The wire feeder of a welding robot rides on the elbow casting, but must sit higher than the casting's top so that its wire outlet lines up with the forearm. Design the piece between them; 400 a year.

Sizes in mm, from the elbow joint's axis: x forward, y left, and height above the casting's milled pads.

- The pads have M6 threads at x ±62, y -30 and -4, and reach from y -40 to 26. Each of the two is 36 long in x.
- The feeder's flat floor lies at height 28. It has 5.5 holes at x -130 and 36, y -95 and 23, and is 302 × 157 overall. Four feet, 24 across, hang 26 down from it at x -169 and 97, y -112 and 17.
- The feeder is lowered on complete. Its screws go in from above, and their nuts must be reachable from the sides.
- The feeder weighs up to 15 kg, with its centre of mass 100 above its floor, and may see 3 g sideways.

Two screw patterns at two heights, both reached with ordinary tools, suggest a channel with flanges turned outward. The M6 screws go down into the open channel before the feeder arrives. The feeder's M5 nuts then sit under the flanges, where a spanner reaches them; inward flanges would hide them.

It is 3 mm S355MC, laser cut and folded four times to a hat section, then tumbled and painted. It is 232 mm long, 98 mm wide over the walls and 28 mm high. The flanges reach 20 mm out on one side and 17 mm on the other. One wall also has a row of six 4.5 mm holes.

At 3 g the feeder pushes sideways with 441 N, 100 mm above the rail. With its weight, that presses one flange down with 447 N, 55 mm beyond the pads. The wall's sideways push adds 220 × 28 N mm, so the floor sees 30,700 / 348 = 88 MPa if its whole length shares the load. But the two pads are only 36 mm long each. If no more than that shares it, the floor sees 30,700 / 108 = 284 MPa, twice the 140 at which plain DC01 may yield: such a floor could bend for good at 3 g. S355MC yields at 355 MPa, 1.25 times what the floor sees, and folds to the same radius. It is hot rolled, so it is bought pickled, for the paint to hold.

CAD program (CadQuery, mm):

```python
"""Feeder rail.

Heights in the code count from the elbow joint's axis; the pads lie at 108.
The solid is turned: its x runs left from the right flange's edge, at the brief's y -104, its y runs backward from the joint's axis,
and its z runs up from the flanges' underside, 25 above the pads.
"""

import cadquery as cq

CLEAR = {3: 3.4, 4: 4.5, 5: 5.5, 6: 6.6, 8: 9, 10: 11, 12: 13.5}
SHELF_Z = 108
SHELF_SCREWS = [(x, y) for x in (-62, 62) for y in (-30, -4)]
FEEDER_Z = (136, 340)
RAIL_X, RAIL_Y, RAIL_SHEET = (-150, 82), (-84, 14), 3  # S355MC, as the floor bears on two short pads
RAIL_SCREWS = [(x, y) for x in (-130, 36) for y in (-95, 23)]

high, t = FEEDER_Z[0] - SHELF_Z, RAIL_SHEET
bottom = t - high
left, right = 20, 20 + RAIL_Y[1] - RAIL_Y[0]  # outside faces of the two walls
length = right + 17


def turned(points):
    """The brief's (x, y) in the solid's frame."""
    return [(y - RAIL_Y[0] + left, -x) for x, y in points]


# The bends have inside radius t and outside radius 2 t
result = (
    cq.Workplane("XZ", origin=(0, -RAIL_X[0], 0))
    .moveTo(0, 0)
    .lineTo(left - t, 0)
    .tangentArcPoint((left, -t), relative=False)
    .lineTo(left, bottom + 2 * t)
    .tangentArcPoint((left + 2 * t, bottom), relative=False)
    .lineTo(right - 2 * t, bottom)
    .tangentArcPoint((right, bottom + 2 * t), relative=False)
    .lineTo(right, -t)
    .tangentArcPoint((right + t, 0), relative=False)
    .lineTo(length, 0)
    .lineTo(length, t)
    .lineTo(right + t, t)
    .tangentArcPoint((right - t, -t), relative=False)
    .lineTo(right - t, bottom + 2 * t)
    .tangentArcPoint((right - 2 * t, bottom + t), relative=False)
    .lineTo(left + 2 * t, bottom + t)
    .tangentArcPoint((left + t, bottom + 2 * t), relative=False)
    .lineTo(left + t, -t)
    .tangentArcPoint((left - t, t), relative=False)
    .lineTo(0, t)
    .close()
    .extrude(RAIL_X[1] - RAIL_X[0])
)

# Flange corners
result = result.faces("<X or >X").edges("|Z").fillet(3)

# Screw holes in the floor and the flanges
top = cq.Workplane("XY", origin=(0, 0, t))
result = result.copyWorkplane(top).pushPoints(turned(SHELF_SCREWS)).hole(CLEAR[6])
result = result.copyWorkplane(top).pushPoints(turned(RAIL_SCREWS)).hole(CLEAR[5])

# Row of holes in one wall
wall = cq.Workplane("YZ", origin=(right, 0, 0))
result = (
    result.copyWorkplane(wall)
    .pushPoints([(-x, (bottom + t) / 2) for x in range(RAIL_X[0] + 21, RAIL_X[1], 38)])
    .hole(CLEAR[4], t)
)
```
